- Back of a warehouse robot, often removed to take out the battery.
- Seen from behind: x out from the chassis's rear wall, y to the right, z from the ground.
- Fixing points on the wall: tabs 16 x 3 at y ±70, z 213.5, standing out 7; M5 threads at y ±120, z 203.
- Reached from outside: switch knob, 34 across, y -80, z 255, x 42 to 70; charging socket, 24 across, y 68, z 264, to x 47; button panel, 76 x 30, y 0, z 264, to x 50.
- A scanner at x 6, y 230 looks out between z 176 and 220, full width. Its head, 80 across, hangs into that slot from above; its display, at y 266, z 235 to 255, is read from outside.
- Casters, 125 x 36, trail 38 behind swivels at x -29, y ±190.
- Carries lamp boards at y ±155, z 239, and sensor brackets at y ±148, z 162; also an LED strip at y 5 under a diffuser at y 0, both 200 long, on the floor of the scanner's slot, with its lead from behind.
- The battery bay needs air, through openings under 12.5 mm.
- Side covers at x 12, roof at z 295, bumpers above z 279 beyond y ±115.
- 1,500 a year.

Frequent removal decides the fixing. The cover hangs on the two tabs through slots of 17.5 x 4 mm and is held by two screws, both at the back of the scanner's viewing slot, where a key reaches them from outside.

It is injection-moulded in 3 mm PC-ABS. Folded sheet would need many joined pieces for the slot, the raised corners and the mountings inside.

The upper panel slopes from x 60 at the slot to x 42 at the roof. Near z 260 it is about 50 mm out, level with buttons and socket, while the knob stands through it. Each of the three has its own window with at least 1 mm of room all round.

Below the slot, the middle is a flat panel at x 45. Six vents of 70 x 5 mm, which narrow to 4.6 mm at the skin, give about 19 cm² of opening and keep a finger out. The corners stop at z 128 to let the casters turn.

The part in build123d (millimetres):

```python
"""Rear cover. X counts from the robot's middle, so that the chassis's rear wall is at x 333; Y and Z are as in the brief.

Some functions also serve the front cover; its nose and cameras are not built here.
"""

from functools import cache
from math import cos, radians, sin, tan
from build123d import *

HALF_L, HALF_W, CORNER_R = 397, 288, 55
CLEARANCE, BASE_H = 28, 300
POD = 173  # bands, pods and bumpers end this far from each corner
POD_Y = HALF_W - POD
BAND_Z, SLOT_Z0, SLOT_Z1 = 128, 176, 220
SEAM_X, GAP = 345, 0.5
WALL, LIP, BAND_LIP = 3, 14, 5
DRAFT, FLOOR_RISE = tan(radians(1.5)), 3  # the slot's floor rises inward by so many degrees
SHUT_ANGLE = 3  # lean of the faces on which a mould's cavity shuts on its core
INSIDE_R = WALL / 2
SLOT_R = 1.2
BROW_X = (393, 375)  # the sloping end panel, at the slot and at the top
KEEL_SLOPE = 0.54  # the wings narrow by this for each mm down
NOSE_TIP, NOSE_BROW, NOSE_CHIN_X, NOSE_TOP_X = (395, 66, 61), (379, 86, 160), 376, 368
NOSE_BACK_X, TAIL_X = 352, 378
SCOOP_X, SCOOP_Z, SCOOP_TOP_X = 372, 87, 355
CAMERA_AT, CAMERA_YAW, CAMERA_PITCH, CAMERA_LEAN = (373.5, 62, 121), 37, 14, 0.2
CAMERA_WINDOW = (88, 17)
CAMERA_BEVEL = 1.5
NICK_U, NICK = 76, (22, 3)  # in the lower edge of each upper pod
SCANNER_WINDOW_Y, SCANNER_WINDOW_Z = (257, 282), (227, 269)
WINDOW_LAND_X, WINDOW_LAND = 368, 2  # a land blunts the window's edge where it runs out of the round corner
VENT, VENT_Z = (70, 5), range(80, 151, 14)  # rear vents
LAMP_U, LAMP_Z, LAMP_SIZE, LAMP_R = 133, 239, (42, 20), 7  # U counts from the corner
LAMP_SCREWS = 56
PROX_U = 140
PROX_Z = 162
PROX_SCREWS = 33
BOSS_D = 6
BOSS_H = 9
BOSS_HOLE = 2.3
COVER_SCREW_Z = 203
END_SCREW_Y = (-120, 120)
PEG_SLOT = (17.5, 4)
STRIP_SLOT = (14, 7)
END_LIGHT = (200, 16)
BUMPER_Z = 279
PLATE_T = 5
PLATE_Z = BASE_H - PLATE_T
T = 3
CORE_X, CORE_Y, CORE_CUT = HALF_L - 64, HALF_W - 64, 77  # outer faces of the core, and the cut across its corners
SHELF_Z = 212
SHELF_TAB = (197, 70)
PANEL_Z = 264
PANEL = (76, 30)
SWITCH_Y, SWITCH_Z, SWITCH_KNOB = 80, 255, (34, 42, 56, 70)  # the knob's diameter; its back, face and grip from the wall
INLET_Y = 68
INLET_D = 24
SCANNER_X = 339
SCANNER_Y = 230
SCANNER_HEAD_R = 40
X, Y, Z = Vector(1, 0, 0), Vector(0, 1, 0), Vector(0, 0, 1)
SIDES = (1, -1)
CUT = Mode.SUBTRACT


def span(x0, x1, y0, y1, r=0):
    """A rectangle between two x and two y."""
    with BuildSketch() as sketch:
        with Locations(((x0 + x1) / 2, (y0 + y1) / 2)):
            RectangleRounded(abs(x1 - x0), abs(y1 - y0), r) if r else Rectangle(abs(x1 - x0), abs(y1 - y0))
    return sketch.sketch


def outline(points, r=0):
    """A polygon, its corners rounded by r."""
    clockwise = sum((b[0] - a[0]) * (b[1] + a[1]) for a, b in zip(points, [*points[1:], points[0]])) > 0
    with BuildSketch() as sketch:
        Polygon(*(points[::-1] if clockwise else points), align=None)
        if r:
            fillet(sketch.vertices(), r)
    return sketch.sketch


def circles(d, points):
    with BuildSketch() as sketch:
        with Locations(*points):
            Circle(d / 2)
    return sketch.sketch


def turned(profile):
    """A body of revolution about Z from (diameter, z) points."""
    with BuildPart() as body:
        with BuildSketch(Plane.XZ):
            add(outline([(d / 2, z) for d, z in profile]))
        revolve(axis=Axis.Z)
    return body.part


def rod(d, z0, z1, points=((0, 0),), plane=Plane.XY):
    """Cylinders that stand on a plane, from z0 to z1."""
    return prism(circles(d, points), z0, z1, plane)


def prism(sketch, z0, z1, plane=Plane.XY, taper=0):
    with BuildPart() as body:
        with BuildSketch(plane.offset(z0)):
            add(sketch)
        extrude(amount=z1 - z0, taper=taper)
    return body.part


def faceted(inset, *facets):
    """A convex body behind its facets (a point and the outward normal of each), all moved in by inset."""
    with BuildPart() as body:
        Box(1000, 1000, 1000)
        for point, normal in facets:
            split(bisect_by=Plane(point, z_dir=normal).offset(-inset), keep=Keep.BOTTOM)
    return body.part


def both(facet, axis):
    """A facet and its mirror image along axis 0 (x) or 1 (y)."""
    return facet, tuple(tuple(-v if k == axis else v for k, v in enumerate(vector)) for vector in facet)


def creases(body, least=50, hollow=False):
    """The outside corners of a body, or its hollow ones, at which the faces turn by more than so many degrees."""
    normals = {}
    for face in body.faces():
        for edge in face.edges():
            normals.setdefault(edge, []).append(face.normal_at(edge @ 0.5))
    return ShapeList(edge for edge, (a, *b) in normals.items() if b and a.get_angle(*b) > least and body.is_inside(edge @ 0.5 + (a - b[0]) * 0.02) == hollow)


def plan(inset=0):
    """The base's outline."""
    return span(inset - HALF_L, HALF_L - inset, inset - HALF_W, HALF_W - inset, CORNER_R - inset)


END_FACE = Plane((0, 0, 0), x_dir=Y, z_dir=X)
RISE, SHUT = tan(radians(FLOOR_RISE)), tan(radians(SHUT_ANGLE))


def camera_plane(side):
    """The cheek of the nose through which a camera looks; X runs up the window."""
    look = Vector(cos(radians(CAMERA_YAW)), -side * sin(radians(CAMERA_YAW)), tan(radians(CAMERA_PITCH)))
    up = Vector(-(look.Y * side * CAMERA_LEAN + look.Z) / look.X, side * CAMERA_LEAN, 1)
    return Plane((CAMERA_AT[0], side * CAMERA_AT[1], CAMERA_AT[2]), x_dir=up, z_dir=look)


def nick(face, u, skin, inset):
    """The shallow nick in the lower edge of an upper pod."""
    flanks = both(((NICK[0] / 2, 0, 0), (1, 2, -0.6)), 0)
    return face.location * Pos(u, SLOT_Z1, skin) * faceted(-inset, *flanks, ((0, NICK[1], 0), (0, 1, -0.3)), ((0, -1, 0), -Y), ((0, 0, 1), Z))


def boss_points(half):
    """Screws of the lamp and proximity boards, on a face that is 2 x half wide."""
    return [(s * (half - u) + e * pitch / 2, z) for u, z, pitch in ((LAMP_U, LAMP_Z, LAMP_SCREWS), (PROX_U, PROX_Z, PROX_SCREWS)) for s in SIDES for e in SIDES]


def fitted_out(shell, face, half, skin, core, screws, peg, light):
    """What every cover has: lamp windows, board bosses, and holes in the back of the slot."""
    with BuildPart() as cover:
        add(shell)
        for s in SIDES:
            u, (w, h) = s * (half - LAMP_U), LAMP_SIZE
            add(prism(span(u - w / 2 - 0.3, u + w / 2 + 0.3, LAMP_Z - h / 2 - 0.3, LAMP_Z + h / 2 + 0.3, LAMP_R + 0.3), skin - WALL - 1, skin + 1, face, 1.5), mode=CUT)
        with Locations(*[face.offset(skin - WALL).location * Pos(p) for p in boss_points(half)]):
            add(turned([(0, 1), (BOSS_D + 0.3, 1), (BOSS_D, -BOSS_H), (BOSS_HOLE + 0.1, -BOSS_H), (BOSS_HOLE - 0.1, -0.2), (0, -0.2)]))
        add(rod(6.5, core - 1, core + WALL + 1, [(u, COVER_SCREW_Z) for u in screws], face), mode=CUT)
        with BuildSketch(face.offset(core)):
            with Locations((light[0] / 2 + 12, SLOT_Z0 + 9)):
                RectangleRounded(*STRIP_SLOT, 2)
            with Locations(*[(s * peg, SHELF_Z + T / 2) for s in SIDES]):
                RectangleRounded(*PEG_SLOT, 0.8)
        extrude(amount=WALL, taper=2, mode=CUT)
    return cover.part


def room(form):
    """The room inside a cover, its corners rounded: form lies WALL + INSIDE_R under the skin."""
    return [offset(half, INSIDE_R, kind=Kind.ARC, mode=Mode.PRIVATE) for half in form.solids()]


def slot_corners(form, face, core):
    """The edges at which the slot's back meets its floor and its ceiling."""
    return creases(form, hollow=True).filter_by(lambda e: abs(face.to_local_coords(e @ 0.5).Z - core - WALL) < 0.01)


def valleys(form):
    """The long hollow creases of a cover's skin."""
    return creases(form, 40, hollow=True).filter_by(lambda e: e.length > 60)


def camera_window(side, *sections):
    """A loft along X through the window's outline; each section is shifted and grown by so much."""
    with BuildPart() as window:
        for shift, grow in sections:
            with BuildSketch(Plane(Pos(shift, 0, 0) * camera_plane(side).location)):
                SlotOverall(CAMERA_WINDOW[0] + grow, CAMERA_WINDOW[1] + grow)
        loft()
    return window.part


def scanner_window(x, taper, land=0):
    """The window from x to the plane of its land, where it is narrowest."""
    (y0, y1), (z0, z1), grow = SCANNER_WINDOW_Y, SCANNER_WINDOW_Z, abs(x - WINDOW_LAND_X) * tan(radians(taper))
    return prism(span(y0 - grow, y1 - land + grow, z0 - grow, z1 + grow, 4 + grow), x, WINDOW_LAND_X, END_FACE, taper)


@cache
def end_form(nose, inset=0):
    """An end cover as a solid, or with inset what lies so far under its skin."""
    floor, ceiling = ((HALF_L, 0, SLOT_Z0), (RISE, 0, 1)), ((HALF_L, 0, SLOT_Z1), (DRAFT, 0, -1))
    sole = ((NOSE_CHIN_X, 0, CLEARANCE + 1), (DRAFT, 0, -1))
    flanks = both(((HALF_L, POD_Y, 0), Y - X), 1)
    keel = both(((HALF_L, POD_Y + 3, BAND_Z), (2 * DRAFT, 1, -KEEL_SLOPE)), 1)
    with BuildPart() as upper:
        add(faceted(inset, ceiling))
        add(faceted(-inset, *flanks, ((BROW_X[0], 0, SLOT_Z1), (SLOT_Z1 - PLATE_Z, 0, BROW_X[1] - BROW_X[0]))), mode=CUT)
        add([nick(END_FACE, s * (HALF_W - NICK_U), HALF_L, inset) for s in SIDES], mode=CUT)
    with BuildPart() as form:
        add(faceted(inset, floor, ((HALF_L, 0, BAND_Z), (DRAFT, 0, -1))))
        add(faceted(inset, floor, sole, *keel))
        add(faceted(-inset, *flanks, ((NOSE_BACK_X if nose else TAIL_X, 0, 0), -X)), mode=CUT)
        if nose:
            edge = Vector(NOSE_BROW) - Vector(NOSE_TIP)
            chin = (NOSE_TIP, (NOSE_TIP[2] - CLEARANCE, 0, NOSE_CHIN_X - NOSE_TIP[0]))
            brow = (NOSE_BROW, (SLOT_Z0 - NOSE_BROW[2], 0, NOSE_BROW[0] - NOSE_TOP_X))
            add(faceted(inset, floor, sole, chin, brow, *keel, (NOSE_TIP, Y.cross(edge)), *both((NOSE_TIP, edge.cross(X - Y)), 1)))
            back = ((SCOOP_X, 0, SCOOP_Z), (SCOOP_Z - SLOT_Z0, 0, SCOOP_TOP_X - SCOOP_X))
            sill = ((SCOOP_X, 0, SCOOP_Z), (NOSE_TIP[2] + 2 - SCOOP_Z, 0, SCOOP_X - NOSE_TIP[0]))
            add(faceted(-inset, back, sill, *both((CAMERA_AT, -camera_plane(1).z_dir), 1)), mode=CUT)
        add(upper.part)
        add(prism(plan(inset), 0, BASE_H + 10), mode=Mode.INTERSECT)
        add(faceted(-inset, ((CORE_X, 0, 0), -X), ((HALF_L, 0, PLATE_Z), (SHUT, 0, 1))), mode=Mode.INTERSECT)
        if not inset:
            fillet(valleys(form.part), INSIDE_R)
            add(prism(span(CORE_CUT - CORE_Y, CORE_Y - CORE_CUT, SLOT_Z0 + 2, SLOT_Z1), CORE_X, CORE_X + WALL, END_FACE))
            fillet(slot_corners(form.part, END_FACE, CORE_X), SLOT_R)
            add(scanner_window(HALF_L, SHUT_ANGLE), mode=CUT)
        if nose and not inset:
            add([camera_window(s, (0.5, 2 * CAMERA_BEVEL + 1.5), (-CAMERA_BEVEL, 0.5)) for s in SIDES], mode=CUT)
    return form.part


@cache
def behind_end_cover():
    """All that lies behind an end cover's free edges; its mould parts along these faces."""
    with BuildPart() as back:
        add(faceted(0, ((NOSE_CHIN_X - 10, 0, 0), X), ((NOSE_CHIN_X - 10, 0, 58), (1, 0, 1))))
        for s in SIDES:
            behind_wing = faceted(0, ((HALF_L - LIP, s * (POD_Y + 6), 0), (1, -s, 0)))
            add(prism(plan(BAND_LIP), -BAND_Z, BAND_Z + 10) & behind_wing)  # room for a reversed caster on a sill
            add(faceted(0, ((SEAM_X + GAP, 0, 0), X), ((CORE_X, s * (CORE_Y - CORE_CUT + 1), 0), (1, -s, 0))))
        add(rod(2 * SCANNER_HEAD_R + 8, SLOT_Z1 - 5, SLOT_Z1 + 5, [(SCANNER_X, SCANNER_Y)]) & faceted(0, ((HALF_L, 0, SLOT_Z1), (SHUT, 0, -1))))
    return back.part


def end_cover(nose):
    with BuildPart() as shell:
        add(end_form(nose))
        add(room(end_form(nose, WALL + INSIDE_R)), mode=CUT)
        add(behind_end_cover(), mode=CUT)
        add(faceted(0, ((HALF_L, 0, PLATE_Z - GAP), (0.01, 0, -1))), mode=CUT)
        for s in SIDES:
            add(faceted(0, ((HALF_L - LIP, s * (POD_Y - 1), 0), (-DRAFT, -s, 0)), ((HALF_L, 0, BUMPER_Z - 2 * GAP), (-0.01, 0, -1))), mode=CUT)
        add(scanner_window(SEAM_X, 1, WINDOW_LAND), mode=CUT)
    return fitted_out(shell.part, END_FACE, HALF_W, HALF_L, CORE_X, END_SCREW_Y, SHELF_TAB[1], END_LIGHT)


# The whole rear cover: an end cover without a nose, then its vents and the windows of buttons, disconnect and charging socket
with BuildPart() as cover:
    add(end_cover(False))
    add(prism(span(-PANEL[0] / 2 - 1.5, PANEL[0] / 2 + 1.5, PANEL_Z - PANEL[1] / 2 - 1.5, PANEL_Z + PANEL[1] / 2 + 1.5, 5), BROW_X[1] - 5, HALF_L, END_FACE, 1.5), mode=CUT)
    add(prism(circles(SWITCH_KNOB[0] + 4, [(-SWITCH_Y, SWITCH_Z)]), BROW_X[1] - 5, HALF_L, END_FACE, 1.5), mode=CUT)
    add(prism(circles(INLET_D + 4, [(INLET_Y, PANEL_Z)]), BROW_X[1] - 5, HALF_L, END_FACE, 1.5), mode=CUT)
    for z in VENT_Z:
        add(prism(span(-VENT[0] / 2, VENT[0] / 2, z, z + VENT[1], 2), TAIL_X - WALL - 1, TAIL_X + 1, END_FACE, 3), mode=CUT)

result = cover.part
```
